We need a ring that holds the output bearing of a robot joint in its housing, 1,500 a year. Depths are measured rearward from the housing's front face.

The housing has a recess Ø52, 3.5 deep. The bearing's outer ring, Ø41 outside and Ø35.2 inside, has its front face at 2.8 and rests against a gear ring behind. The bearing ring is 5 wide, and its width is measured for each lot. The gear ring seats on the back of the housing's web, 4.3 behind the recess's floor; each of these two faces is held to ±0.02. The inner ring, up to Ø34.2, turns and must stay free. So must the output flange, Ø35, whose face stands 1.5 mm ahead of the housing; stay behind that face.

Six M3 socket screws on Ø44.5 pass through into the gear ring. Their heads, Ø5.5 × 3, may not stand out, because a link turns close in front. The bearing passes on 100 N of pull and 20 N·m of tilt. Coarse dust should find it hard to get in.

The worst screw sees 4 × 20 / (6 × 0.0445) + 100 / 6 = 316 N, which is little for an M3. What matters is that the bearing ring is truly clamped. A recess of Ø42.5 in the back leaves a face that stands 0.04 mm into the bearing ring, while the rim outside it seats on the housing. The thin ring gives by that much and loads both. The two faces are each held to ±0.01, so pilot, bore and clamping face are turned in one chucking from 6061-T6. The recess is 5.00 − 4.3 − 0.04 = 0.66 deep for a bearing ring 5.00 wide, as drawn; for each lot its depth must follow the measured width, or a narrower ring stays loose. Even then the clamp is not sure: the retainer's two faces and the web's two can add up to 2 × 0.01 + 2 × 0.02 = 0.06, so the nip lies between −0.02 and 0.10 mm, and at worst the bearing ring is loose. The drawings must limit the distances themselves, the recess's depth to ±0.01 and the web's thickness to ±0.02, which leaves a nip of 0.01 to 0.07 mm.

The outside is Ø51.92, a slip fit. The bore of Ø35.5 clears the flange by 0.25 mm all round, a narrow gap against dust, and touches only the outer bearing ring. The front stands 1 mm proud of the housing, which gives room for counterbores 3.1 deep, so the heads lie just under the surface. Under them 0.74 mm remains over the recess and 1.4 mm over the rim.

The model, in CadQuery:

```python
"""Retainer."""

import cadquery as cq

SLIP = 0.08  # a pilot is this much under its bore
RETAINER_NIP = 0.04
CLEAR = {2: 2.4, 2.5: 2.9, 3: 3.4}
RETAINER_D, RETAINER_BORE, RETAINER_Z = 52, 35.5, -1
RETAINER_PCD, RETAINER_SCREWS, RETAINER_ANGLE = 44.5, 6, 30
COUNTERBORE_D, COUNTERBORE_DEPTH = 6, 3.1
WEB_Z = 3.5  # the retainer seats on the housing here
OUTPUT_BEARING_Z, CLAMP_D = 2.8, 42.5  # a recess in its back clamps the bearing's outer ring against the ring gear


def chamfered(outline):
    """The (radius, depth) corners of a turned outline, with its chamfers cut."""
    corners = [cq.Vector(p[0] / 2, p[1]) for p in outline]
    points = []
    for k, (p, corner) in enumerate(zip(outline, corners)):
        if len(p) == 2:
            points.append(corner)
        else:
            points += [corner + (corners[n % len(corners)] - corner).normalized() * p[2] for n in (k - 1, k + 1)]
    return [(p.x, p.y) for p in points]


RETAINER = [(RETAINER_D - SLIP, RETAINER_Z, 0.15), (RETAINER_D - SLIP, WEB_Z, 0.5),
            (CLAMP_D, WEB_Z), (CLAMP_D, OUTPUT_BEARING_Z + RETAINER_NIP), (RETAINER_BORE, OUTPUT_BEARING_Z + RETAINER_NIP, 0.1), (RETAINER_BORE, RETAINER_Z, 0.1)]

retainer = (
    cq.Workplane("XZ")
    .polyline(chamfered(RETAINER))
    .close()
    .revolve(360, (0, 0, 0), (0, 1, 0))
    .faces("<Z")
    .workplane(origin=(0, 0, RETAINER_Z))
    .polarArray(RETAINER_PCD / 2, RETAINER_ANGLE, 360, RETAINER_SCREWS)
    .cboreHole(CLEAR[3], COUNTERBORE_D, COUNTERBORE_DEPTH)
)

result = retainer
```
